When a pool cleaner is lifted out, water leaves through slots in its tray floor. This part must keep the dirt in. Yearly need: 100,000, two for each cleaner.

Take the midpoint between its two fixing screws as datum, on the floor's upper face. The screws are 2.9 mm thread-forming, 56 mm apart, and rise 7.4 mm above the floor; they also hold a rubber flap and its bar underneath, so they need something to bite in. The four slots lie in a row parallel to the screws' line, from 8 to 24 mm to one side of it. Each is 12.5 mm long, with 2 mm webs between.

Filter cloth with 0.18 mm openings, 0.5 mm thick, comes cut to 22 × 62 mm. Several litres must pass in about 15 seconds. The water is chlorinated.

Dirt must not slip round the cloth, and the screws need a thread. One PP moulding does both jobs: a frame of 33 × 65 mm and 2.5 mm thick, moulded on to the cloth so that its edges are held 3 mm deep all round.

The frame's four windows repeat the floor's slots, 16 × 12.5 mm with 2 mm webs. Nothing narrows the flow, and the webs support the cloth where the floor has webs too. That leaves about 790 mm² for water, before the cloth's own threads.

Two bosses of 6.4 mm stand 6.5 mm above the frame. Their 2.3 mm pilot holes are 8 mm deep and closed at the top, so a screw rising 7.4 mm does not bottom and no grit gets past its thread. The cloth lies in the underside, where the mould's halves can clamp it. PP is not harmed by pool chlorine at these levels.

The model, in OpenSCAD:

```openscad
// Drain sieve.

$fn = 96;

DRAFT = 1;
RIB_DRAFT = 0.6;
PILOT = 2.3;
BOSS_D = 6.4;
FLAP_BOSS_PITCH = 56;
DRAIN_FROM = 8;
DRAIN_TO = 24;
DRAIN_HALF = 28;
DRAIN_SLOTS = 4;
DRAIN_WEB = 2;
SIEVE_RIM = 4.5;
SIEVE_T = 2.5;
SIEVE_BOSS = 6.5;
MESH_T = 0.5;
eps = 0.01;

module oblong(x0, x1, y0, y1, corner) {
    translate([x0 + corner, y0 + corner])
        offset(r = corner)
            square([x1 - x0 - 2 * corner, y1 - y0 - 2 * corner]);
}

// A rounded plate standing on z = 0 and narrowing upward by the draft.
module tapered(x0, x1, y0, y1, corner, height, draft = DRAFT) {
    hull()
        for (x = [x0 + corner, x1 - corner], y = [y0 + corner, y1 - corner])
            translate([x, y, 0])
                cylinder(h = height, r1 = corner, r2 = corner - height * tan(draft));
}

// A round boss, d across at z0 and narrowing toward z1; its foot sinks eps below z0.
module peg(d, z0, z1, draft = RIB_DRAFT) {
    translate([0, 0, z0 - eps])
        cylinder(h = z1 - z0 + eps,
                 r1 = d / 2 + eps * tan(draft),
                 r2 = d / 2 - (z1 - z0) * tan(draft));
}

// The cored hole for a thread-forming screw, d across at half its depth.
module pilot(mouth, end, d = PILOT) {
    peg(d + (end - mouth) * tan(RIB_DRAFT), mouth, end);
}

module drain_slots() {
    pitch = (2 * DRAIN_HALF + DRAIN_WEB) / DRAIN_SLOTS;
    for (k = [0 : DRAIN_SLOTS - 1]) {
        y = k * pitch - DRAIN_HALF;
        oblong(DRAIN_FROM, DRAIN_TO, y, y + pitch - DRAIN_WEB, 1.5);
    }
}

module drain_mesh() {
    translate([0, 0, -eps])
        linear_extrude(MESH_T + eps)
            oblong(DRAIN_FROM - 3, DRAIN_TO + 3, -DRAIN_HALF - 3, DRAIN_HALF + 3, 2);
}

module at_flap_bosses() {
    for (side = [-1, 1])
        translate([0, side * FLAP_BOSS_PITCH / 2, 0])
            children();
}

// Keeps the dirt in while the water runs out; the flap's two screws draw it on to the floor.
module drain_sieve_moulding() {
    difference() {
        union() {
            tapered(-SIEVE_RIM, DRAIN_TO + SIEVE_RIM,
                    -DRAIN_HALF - SIEVE_RIM, DRAIN_HALF + SIEVE_RIM, 4, SIEVE_T);
            at_flap_bosses()
                peg(BOSS_D, SIEVE_T, SIEVE_T + SIEVE_BOSS);
        }
        translate([0, 0, -eps])
            linear_extrude(SIEVE_T + 2 * eps)
                drain_slots();
        at_flap_bosses()
            pilot(0, SIEVE_T + SIEVE_BOSS - 1);
    }
}

difference() {
    drain_sieve_moulding();
    drain_mesh();  // moulded on to the mesh
}
```
